Carries a gearmotor that drives a wheel axle by chain, and sets the chain's tension.
- Datum: the axle; x points up to the motor shaft, nominally at x = 96.
- Gearmotor: 30 mm pilot, four M6 threads 12 mm deep at (96 ±30, ±30).
- A fixed plate lies 26 mm away. Spacers for M5 screws stand on it at (-63, ±60) and (137, ±44); the screws are driven from the motor's side.
- The axle's end bolt and its 30 mm washer must be reachable through the part.
- The chain runs round a sprocket of 58 mm pitch radius on the axle. Its connecting link has to be fitted from outside.
- Two guard halves are held by 2.9 mm screws at (-45, ±64.5) and (30, ±64.5).
- Peak chain pull: 1040 N toward the axle. Needs about 4 mm of adjustment.
- Wet, dirty surroundings. Two a machine, 20 a year.

The simplest tensioner is to slide the whole motor. The four spacer screws therefore pass through slots 9.5 × 5.5 mm, which give 4 mm of travel along the line of centres, and their heads lie in the open. Friction has to hold the chain's pull. At about 4 kN of tension in each M5 screw and a friction of 0.15, the four hold 2.4 kN against 1.04 kN.

The motor goes on with countersunk M6 screws from the chain's side, so no heads stand in the 26 mm gap. The pilot hole is 30.3 mm. A 36 mm hole over the axle lets the end bolt and its washer through. A 26 × 11 mm window lies at 58 mm radius, directly over the chain, for the connecting link. Left open, it would let a finger reach the running chain about 12 mm behind the plate's outer face. A removable cover therefore closes it on the motor's side: a strip of 1 mm aluminium, 90 × 20 mm, under the heads of the guard screws at (-45, -64.5) and (30, -64.5), with its two 3.4 mm holes 75 mm apart and 5 mm from the outer long edge. It overlaps the window by at least 3 mm all round, and goes back on before the machine runs. The fixed plate has the same window, within a finger's reach from the wheel's side. Its designer is asked for the same strip on that plate's outer face, on two M3 × 6 screws in tapped holes at the same two places.

Apart from the countersinks all of this is flat work, so the plate is laser-cut from 6 mm 6061-T6 and anodised. Its outline narrows toward the smaller sprocket.

CAD program (CadQuery, mm):

```python
"""Gearmotor plate."""

import cadquery as cq

SIDES = (-1, 1)
CLEAR = {3: 3.4, 4: 4.5, 5: 5.5, 6: 6.6, 8: 8.5, 10: 10.5}


def grid(x, y):
    return [(i * x, j * y) for i in SIDES for j in SIDES]


CHAIN_CENTRES = 96
GEARMOTOR_PLATE_T = 6
GEARMOTOR_SCREWS = grid(30, 30)
GEARMOTOR_SINK = round(2.24 * 6 + 0.1, 1)
GEARMOTOR_PILOT = 30
TENSION_TRAVEL, LINK_WINDOW = 4, (0, -58, 26, 11)  # the connecting link and its clip go in through a window in each plate; a strip under two guard screws covers this one
DRIVE_CORNERS = [(-73, -70), (35, -70), (147, -54), (147, 54), (35, 70), (-73, 70)]  # x up from the axle
DRIVE_CORNER_RADIUS = 10
DRIVE_SPACERS = [(-63, -60), (137, -44), (137, 44), (-63, 60)]
GUARD_SCREWS = [(-45, 64.5), (30, 64.5)]

x, y, length, width = LINK_WINDOW

result = (
    cq.Workplane("XY")
    .polyline(DRIVE_CORNERS)
    .close()
    .extrude(GEARMOTOR_PLATE_T / 2, both=True)
    .edges("|Z")
    .fillet(DRIVE_CORNER_RADIUS)
    # axle and gearmotor pilot
    .faces(">Z")
    .workplane(origin=(0, 0, 0))
    .hole(36)
    .faces(">Z")
    .workplane(origin=(CHAIN_CENTRES, 0, 0))
    .hole(GEARMOTOR_PILOT + 0.3)
    # link window and spacer slots
    .faces(">Z")
    .workplane(origin=(0, 0, 0))
    .center(x, y)
    .slot2D(length, width)
    .cutThruAll()
    .faces(">Z")
    .workplane(origin=(0, 0, 0))
    .pushPoints(DRIVE_SPACERS)
    .slot2D(CLEAR[5] + TENSION_TRAVEL, CLEAR[5])
    .cutThruAll()
    # gearmotor screws, countersunk
    .faces(">Z")
    .workplane(origin=(CHAIN_CENTRES, 0, 0))
    .pushPoints(GEARMOTOR_SCREWS)
    .cskHole(CLEAR[6], GEARMOTOR_SINK, 90)
    # guard screws
    .faces(">Z")
    .workplane(origin=(0, 0, 0))
    .pushPoints([(x, s * y) for x, y in GUARD_SCREWS for s in SIDES])
    .hole(CLEAR[3])
)
```
